- Datum: centre of a free-running roller at the nose of a small robot car; x along its axis, y to the rear, z up. The floor is at z = -6.5.
- The part carries this roller under a circuit board.
- Roller: acetal, 13 mm in diameter at the middle, tapering to 5 mm at x = ±10.1, then 4 mm stubs out to ±14.6.
- Board: underside at z = 8.4, front edge at y = -0.1, 1.6 mm thick, with 3.2 mm holes at (±7.5, 6.2).
- A guard sheet at z = 3.9 to 5.9 leaves an opening to x = ±13.8 and y = 12.6.
- Stay above z = -4, so that mat edges pass.
- Load: about 1 N upward from the floor. The roller must go in from below by hand and stay in when the car is picked up.
- 30,000 a year.

The floor always pushes the roller up, so the bearings can be open at the bottom. Two arms, 2.7 mm thick there, carry the stubs in 4.3 mm seats. A barb on each arm narrows the throat to 3.6 mm, 0.4 under the stub. The roller snaps past it, and the weight then presses it away from the barb. PA6 is tough enough for that snap and runs well against an acetal stub.

The arms lean forward 33° from the board's edge to a rounded nose, because the axis lies right under that edge and the seat needs material in front. They end at z = -3.1.

A 1.8 mm foot lies against the board behind the axis. Two bosses take 3 x 8 thread-forming screws from above in 2.4 mm holes, 7 deep. A 1.3 mm shroud follows the roller's back at about 0.7 mm and ties the arms together. The mould needs a slide on each side for the arms.

CAD program (CadQuery, mm):

```python
"""Caster bracket. The roller's axis is x. Its stubs snap up past a barb on each arm's nose, and the car's weight keeps them seated."""

from math import radians, sqrt, tan
import cadquery as cq

SIDES = (1, -1)  # left, right
DRAFT = 0.6  # degrees, on the mouldings
SLOPE = tan(radians(DRAFT))
PCB = 1.6
M3 = 3
M3_CLEAR = 3.2
MOTOR_H = 10
TYRE_D = 43
AXLE_Z = TYRE_D / 2
BOARD_TOP = AXLE_Z - MOTOR_H / 2
BOARD_Z = BOARD_TOP - PCB
PILOT, LEAD_IN = 0.8, 0.4  # a thread-forming screw's hole over its diameter, and the chamfer on a mouth
ROLLER_D = 13
ROLLER_Y = -78.6
ROLLER_END_D = 5
ARM_X, ARM_T, ARM_EDGE, ARM_BORE = 10.4, 2.8, 0.6, 4.3
ARM_FRONT, ARM_LEAN, ARM_LOW, ARM_R = 0.1, 33, 3.1, 2.3  # its front edge leans forward from the board's edge to a round nose
BARB, HEEL = 0.7, 3.6  # the barb narrows the throat to 0.4 under the stub
FOOT_T, FOOT_FRONT, FOOT_BACK = 1.8, 2.4, 12  # measured back from the roller's axis
SHROUD_GAP, SHROUD_T = 0.7, 1.4
CASTER_BOSS_D, CASTER_HOLE_L = 5.4, 7
CASTER_SCREWS = [(s * 7.5, -72.4) for s in SIDES]
ROLLER_Z = ROLLER_D / 2

top, bore = BOARD_Z - ROLLER_Z, ARM_BORE / 2
nose = (ARM_FRONT - (top + ARM_LOW) * tan(radians(ARM_LEAN)), -ARM_LOW)
screws = [(x, y - ROLLER_Y) for x, y in CASTER_SCREWS]
behind = [(ARM_X + 0.5, ROLLER_END_D / 2 + SHROUD_GAP), (1, ROLLER_D / 2 + SHROUD_GAP)]
behind += [(-x, y) for x, y in reversed(behind)]

boss = cq.Solid.makeCone(CASTER_BOSS_D / 2 - SLOPE * top, CASTER_BOSS_D / 2, top)
room = (  # the roller's room
    cq.Workplane("XY")
    .polyline(behind + [(-ARM_X, 0), (ARM_X, 0)])
    .close()
    .revolve(360, (0, 0), (1, 0))
)
bosses = (
    cq.Workplane("XY")
    .pushPoints(screws)
    .eachpoint(lambda loc: boss.moved(loc), True, combine=True)
    .cut(room)
)

arm = (
    cq.Sketch()
    .polygon([nose, (HEEL, -ARM_LOW), (FOOT_BACK, top - FOOT_T), (FOOT_BACK, top), (ARM_FRONT, top), nose])
    .vertices("<X")
    .fillet(ARM_R)
    .reset()
)
throat = (
    cq.Workplane("YZ", origin=(ARM_X - 1, 0, 0))
    .moveTo(bore, 0)
    .threePointArc((0, bore), (BARB - bore, -sqrt(bore**2 - (BARB - bore) ** 2)))
    .lineTo(BARB - bore, -bore + 0.2)
    .lineTo(-bore, -ARM_LOW)
    .lineTo(bore + LEAD_IN, -ARM_LOW)
    .lineTo(bore, LEAD_IN - ARM_LOW)
    .close()
    .extrude(ARM_T + 1)
)
arms = (
    cq.Workplane("YZ", origin=(ARM_X - 1, 0, 0))
    .placeSketch(arm)
    .extrude(ARM_T + 1)
    .faces(">X")
    .edges()
    .filter(lambda edge: edge.Center().z < top - FOOT_T)
    .fillet(ARM_EDGE)
    .cut(throat)
)
arms = arms.union(cq.Workplane(obj=arms.val().mirror("YZ")))

low_x = ARM_X + SLOPE * (top + ARM_LOW + 1)
between = (  # between the arms, opening downward
    cq.Workplane("XZ")
    .polyline([(-low_x, -ARM_LOW - 1), (low_x, -ARM_LOW - 1), (ARM_X, top), (-ARM_X, top)])
    .close()
    .extrude(FOOT_BACK, both=True)
)
foot = cq.Workplane("XY", origin=(0, (FOOT_FRONT + FOOT_BACK) / 2, top - FOOT_T)).box(
    2 * ARM_X + ARM_T, FOOT_BACK - FOOT_FRONT, FOOT_T, centered=(True, True, False)
)

# a shroud follows the roller's back from arm to arm
outline = [(x, y + SHROUD_T) for x, y in behind] + behind[::-1]
shroud_top = cq.Wire.makePolygon([cq.Vector(x, y, top) for x, y in outline], close=True)
shroud_low = shroud_top.offset2D(-SLOPE * top, "intersection")[0].translate(cq.Vector(0, 0, -top))
shroud = cq.Workplane(obj=cq.Solid.makeLoft([shroud_top, shroud_low]))

bracket = arms.cut(between).union(foot).union(shroud).union(bosses)

result = (
    bracket.copyWorkplane(cq.Workplane("XY", origin=(0, 0, top)))
    .pushPoints(screws)
    .cskHole(PILOT * M3, M3_CLEAR, 90, depth=CASTER_HOLE_L)
)
```
